- Holds a loudspeaker down in a transport case once the lid is on. Two of these pieces act on each of two loudspeakers.
- Datum: the underside of the lid's top. With the lid shut, the loudspeaker's flat top is 82.5 mm below it.
- Wanted force: about 60 N on each loudspeaker. The lid weighs about 190 N and should close on all four pieces by its own weight.
- Room: 106 mm between the rivet tails of a handle and the lining of the wall; 250 mm the other way.
- It must not mark the cabinet, and must allow for small differences in height.
- 2,000 a year, without a mould.

The gap is deep and the force small, so a tall block of soft polyurethane foam suits. It is sawn to size and glued to the lid.

- It is 90 mm high in a gap of 82.5 mm, so shutting the lid squeezes it by 7.5 mm, or 8 percent.
- At 30 N a block the rate is 30 / 7.5 = 4 N/mm. A loudspeaker 2 mm taller than planned adds only 8 N a block. A thin, firm pad would turn the same 2 mm into a much larger force.
- The face is 80 x 80 mm, which fits the 106 mm space and spreads the force to 30 N / 6,400 mm² = 4.7 kPa, gentle on the cabinet.
- Four blocks push up with 120 N, less than the lid's 190 N, so the lid settles by itself.

The force depends on the foam grade and is still to be tested.

The model, in CadQuery:

```python
"""Top foam. Two of these, either side of a handle, press each loudspeaker down with about 60 N.

Drawn upside down: the face z = 0 is glued to the underside of the lid's top, and z points down to the loudspeaker.
"""

import cadquery as cq

TOP = 900
SPEAKER_H = 635
PANEL = 10  # case board: 9 birch plywood, bought faced with 1 of black ABS and routed as one; drawn as one layer
WALL = 1.5
CASTER_H = 123
BOARD_T = 18
BASE = CASTER_H + BOARD_T - WALL
THIN_FOAM = 20
TOP_PAD = 80
SQUEEZE = 7.5
FLOOR_TOP = BASE + WALL + PANEL
TOP_PAD_H = TOP - WALL - PANEL - (FLOOR_TOP + THIN_FOAM + SPEAKER_H) + SQUEEZE

result = cq.Workplane("XY").rect(TOP_PAD, TOP_PAD).extrude(TOP_PAD_H)
```
